Ten times a year a pressure hull needs its front closed against sea water at 3.0 MPa; stations count forward from the hull tube's front face, with (y, z) to port and up. The tube's bore is 221 mm at the face, 220 mm to 14 mm deep and 218 mm to 33 mm; 8 mm behind the face come M5 screws at 0, ±120 and ±7° from the top and M4 screws at ±101 and ±131°, and a 3.3 mm clocking slot lies at 180°. Ahead sits a flooded fairing of 223.9 mm bore, with M4 screws at 8 mm (±17, ±90, ±150°) and M5 at 25 mm (±7°), while the sea face takes M10 x 1 fittings at (±15, 66), (±45, 66), (-55, 30) and (0, 0), and M4 threads at (±24, 40), (55, 30) and (±50, -60), the last for trim plates of 96.5 mm radius.

This closure is a flat disc with a spigot behind and a collar ahead, turned from 6061-T6 and hard anodised. The threads and a 36 mm seat round (55, 30) are masked and stay bare, since the zinc anode there protects only metal that it touches or that screws join to it. A dome would be lighter, but the fittings want a flat face.

The disc is 16 mm thick. With a freely turning edge its middle sees 1.24 × 3.0 × (111/16)² = 179 MPa, and the centre port can double that locally, past the alloy's yield of 276 MPa. Collar and spigot stiffen the edge, so a pressure test must settle the margin.

Two grooves on the spigot take 3.5 mm O-rings. The sea pushes the piece home with 112 kN, which the collar passes to the tube's face over a rim only 1.2 mm wide, at about 140 MPa.

The collar is 223.4 mm outside, for 0.25 mm of play in the fairing, and 194 mm inside, so the rear trim plates lie in it and cannot turn. All M4 threads end blind; only the sealed fittings pass through the disc.

The model, in build123d:

```python
"""Nose bulkhead."""

import math
from typing import NamedTuple
from build123d import *

R = 115
TAIL_SEAM = -578
NOSE_SEAM = 770
NOSE_ARCS = ((650, 10), (320, 24), (70, 84))  # radius, and the slope at which each ends; a shallow cap closes the tip
TAIL_ARC = 1000  # the tail's outline is one arc
MOUTH_R, SEAL_R = 110, 109
MOUTH_DEPTH = 14
LEAD_IN = 3
MOUTH_PLAY, SEAL_PLAY = 0.1, 0.08
SPIGOT = 32
SPIGOT_BORE_R = 103.5
HULL_GROOVES, HULL_GROOVE_WIDTH, HULL_GROOVE_R = (18, 24.7), 4.7, 106.2
JOINT_SCREW_X = 8
JOINT_ANGLES = (0, 120, 240)
CLOCK_X = 11
CLOCK_ANGLE = 180
CLOCK_PIN = (3, 8)
CLOCK_SEAT = 3.2
COLLAR_R = 111.7
COLLAR_BORE_R = 97
COLLAR_LENGTH = 32
BULKHEAD_WALL = 16
NOSE_SCREW_X, NOSE_SCREW_ANGLES = 778, (17, 90, 150, -17, -90, -150)
SHELF_SCREW_Y = 24
SHELF_SCREW_Z = 40
NOSE_LEADS_Y, NOSE_LEADS_Z, DEPTH_PORT, ANODE = (-45, -15, 15, 45), 66, (-55, 30), (55, 30)
HANDLE_SCREW_ANGLE = 7
FORE_HANDLE_SCREWS = (762, 795, 851)  # the aft pair lies over the joint's screw band
ARRAY_ANGLE = 116
CARRIER_SCREW_ANGLE = 15
STUD_SEAT = 7
NOSE_STUD = (50, -60)
COARSE = {3: 0.5, 4: 0.7, 5: 0.8, 8: 1.25}
SIDES = (1, -1)
FORWARD = Rot(0, 90, 0)


def polar(r, angle):
    return r * math.cos(math.radians(angle)), r * math.sin(math.radians(angle))


def nose_arcs():
    """Centre, radius and last slope of each of the nose's tangent arcs."""
    x, r, slope, arcs = NOSE_SEAM, R, 0, []
    for radius, end in (*NOSE_ARCS, (None, 90)):
        radius = radius or r / polar(1, slope)[0]
        centre = x - polar(radius, slope)[1], r - polar(radius, slope)[0]
        x, r, slope = centre[0] + polar(radius, end)[1], centre[1] + polar(radius, end)[0], end
        arcs.append((centre, radius, end))
    return arcs


def skin(x):
    """The hull's radius at a station."""
    if x < TAIL_SEAM:
        return tail_line(x, 0)[1]
    for (centre_x, centre_r), radius, end in nose_arcs():
        if NOSE_SEAM < x < centre_x + polar(radius, end)[1]:
            return centre_r + math.sqrt(radius**2 - (x - centre_x) ** 2)
    return R


def radial(x, angle, r):
    """A place at that station, angle and radius; its z points outward."""
    return Pos(x, 0, 0) * Rot(angle, 0, 0) * Pos(0, 0, r)


def on_skin(x, angle, lift=0.0):
    """A place on the skin, or lifted off it; its z is square to the skin."""
    return radial(x, angle, skin(x)) * Rot(0, -math.degrees(math.atan((skin(x + 0.5) - skin(x - 0.5)))), 0) * Pos(0, 0, lift)


def tail_line(x, lift):
    """Station and radius of the tail's outline, offset by lift."""
    return x, R - TAIL_ARC + math.sqrt((TAIL_ARC + lift) ** 2 - (x - TAIL_SEAM) ** 2)


class Turned(NamedTuple):
    """Outside and bore as (along, radius) from end to end; a third number makes that stretch an arc.
    Grooves are (from, to, root radius); those in the bore have a fourth entry, the bore's radius."""

    outside: list
    inside: list = []
    grooves: list = []
    axis: str = "X"

    def shifted(self, origin):
        move = lambda line: [(p[0] - origin, *p[1:]) for p in line]
        return Turned(move(self.outside), move(self.inside), [(a - origin, b - origin, *r) for a, b, *r in self.grooves], self.axis)


def half_section(form):
    """The face that, revolved, gives a turned form."""
    inside = form.inside or [(form.outside[0][0], 0), (form.outside[-1][0], 0)]
    with BuildSketch() as sketch:
        with BuildLine():
            for a, b in zip(form.outside, form.outside[1:]):
                if len(b) > 2:
                    RadiusArc(a[:2], b[:2], b[2])
                else:
                    Line(a[:2], b[:2])
            Polyline(form.outside[-1][:2], *inside[::-1], form.outside[0][:2])
        make_face()
        for start, end, root, *bore in form.grooves:
            with Locations((start, root)):
                Rectangle(end - start, root - bore[0] + 0.5 if bore else 6, align=(Align.MIN, Align.MAX if bore else Align.MIN), mode=Mode.SUBTRACT)
    return (Plane.XY if form.axis == "X" else Plane.ZX).from_local_coords(sketch.sketch)


class Bore(NamedTuple):
    """A hole that goes in at a place, along its -z. depth runs to the end of the full diameter."""

    at: Location
    d: float
    depth: float
    thread: float = 0
    pitch: float = 0
    tapped: float = 0
    sink: float = 0
    reamed: bool = False
    flat: bool = False


def tapped(at, size, grip, pitch=None):
    """A blind thread for a screw that goes in by grip."""
    pitch = pitch or COARSE[size]
    length = round(grip + 1.6 * pitch, 1)
    return Bore(at, size - pitch, round(length + 1.6 * pitch, 1), size, pitch, length)


def tapped_through(at, size, wall, pitch=None):
    pitch = pitch or COARSE[size]
    return Bore(at, size - pitch, wall + 4.5 * pitch, size, pitch, wall + 2.5 * pitch)


def moved(holes, origin):
    return [h._replace(at=Pos(-origin, 0, 0) * h.at) for h in holes]


def cutters(holes):
    """The room that each hole takes."""
    rooms = []
    for h in holes:
        r, mouth = h.d / 2, max(h.thread, h.d) / 2
        line = [(h.sink / 2 + 0.5, 0.5), (mouth, mouth - h.sink / 2)] if h.sink else [(mouth, 0.5)]
        line += [(mouth, -h.tapped), (r, -h.tapped)] if h.thread else []
        line += [(r, -h.depth), (0, -h.depth - (0 if h.flat else 0.6 * r)), (0, 0.5)]
        rooms.append(h.at * Solid.revolve(Face(Wire.make_polygon([(x, 0, z) for x, z in line])), 360, Axis.Z))
    return rooms


def mirrored(line, about):
    return [(2 * about - p[0], *p[1:]) for p in reversed(line)]


def spigot(x):
    """The outside of a spigot that runs forward from x; the bulkhead's is its mirror image, and runs aft."""
    band, seal = MOUTH_R - MOUTH_PLAY, SEAL_R - SEAL_PLAY
    return [(x, band), (x + MOUTH_DEPTH - 0.5, band), (x + MOUTH_DEPTH + LEAD_IN - 0.7, seal), (x + SPIGOT - 1.2, seal), (x + SPIGOT, seal - 0.5)]


CARRIER_ENDS_AT = [radial(NOSE_SEAM - JOINT_SCREW_X, side * ARRAY_ANGLE + turn * CARRIER_SCREW_ANGLE, R) for side in SIDES for turn in SIDES]


def handle_screws(stations):
    return [on_skin(x, side * HANDLE_SCREW_ANGLE) for x in stations for side in SIDES]


def hull_grooves(x, way):
    return [(*sorted((x + way * u, x + way * (u + HULL_GROOVE_WIDTH))), HULL_GROOVE_R) for u in HULL_GROOVES]


def ring_threads(*stations):
    return [tapped(radial(x, angle, MOUTH_R - MOUTH_PLAY), 5, 7.1) for x in stations for angle in JOINT_ANGLES]


def clock_place(x):
    return radial(x, CLOCK_ANGLE, MOUTH_R - MOUTH_PLAY)


def clock_holes(*stations):
    return [Bore(clock_place(x), CLOCK_PIN[0] - 0.02, CLOCK_SEAT + 1, reamed=True) for x in stations]


NOSE_SCREWS_AT = [on_skin(NOSE_SCREW_X, angle) for angle in NOSE_SCREW_ANGLES]
NOSE_LEADS = [Pos(NOSE_SEAM, y, NOSE_LEADS_Z) * FORWARD for y in NOSE_LEADS_Y]
DEPTH_AT, ANODE_AT = (Pos(NOSE_SEAM, *p) * FORWARD for p in (DEPTH_PORT, ANODE))
SHELF_SCREWS_AT = [Pos(NOSE_SEAM, side * SHELF_SCREW_Y, SHELF_SCREW_Z) * FORWARD for side in SIDES]
NOSE_STUDS_AT = [Pos(NOSE_SEAM, side * NOSE_STUD[0], NOSE_STUD[1]) * FORWARD for side in SIDES]
BULKHEAD = Turned(mirrored(spigot(0), 0) + [(0, COLLAR_R), (COLLAR_LENGTH - 1, COLLAR_R), (COLLAR_LENGTH, COLLAR_R - 1)],
                  [(-SPIGOT, SPIGOT_BORE_R), (-BULKHEAD_WALL, SPIGOT_BORE_R), (-BULKHEAD_WALL, 0), (0, 0), (0, COLLAR_BORE_R), (COLLAR_LENGTH, COLLAR_BORE_R)],
                  hull_grooves(0, -1))
VACUUM_AT = Pos(NOSE_SEAM, 0, 0) * FORWARD


def under(at, r):
    """The place where a hole from the skin meets a smaller radius."""
    return at * Pos(0, 0, r - math.hypot(at.position.Y, at.position.Z))


BULKHEAD_HOLES = moved([
    *ring_threads(NOSE_SEAM - JOINT_SCREW_X), *clock_holes(NOSE_SEAM - CLOCK_X),
    *[tapped(under(at, MOUTH_R - MOUTH_PLAY), 5, 9.4) for at in handle_screws(FORE_HANDLE_SCREWS[:1])],
    *[tapped(under(at, MOUTH_R - MOUTH_PLAY), 4, 8) for at in CARRIER_ENDS_AT],
    *[tapped_through(under(at, COLLAR_R), 5, COLLAR_R - COLLAR_BORE_R) for at in handle_screws(FORE_HANDLE_SCREWS[1:2])],
    *[tapped(under(at, COLLAR_R), 4, 6.8) for at in NOSE_SCREWS_AT],
    *[tapped_through(at, 10, BULKHEAD_WALL, 1) for at in (*NOSE_LEADS, DEPTH_AT, VACUUM_AT)],
    *[tapped(at, 4, 7) for at in SHELF_SCREWS_AT], tapped(ANODE_AT, 4, 7), *[tapped(at, 4, STUD_SEAT) for at in NOSE_STUDS_AT],
], NOSE_SEAM)
form = BULKHEAD
holes = BULKHEAD_HOLES

with BuildPart() as part:
    revolve(half_section(form), Axis.X if form.axis == "X" else Axis.Z)
    if holes:
        add(cutters(holes), mode=Mode.SUBTRACT)

result = part.part
```
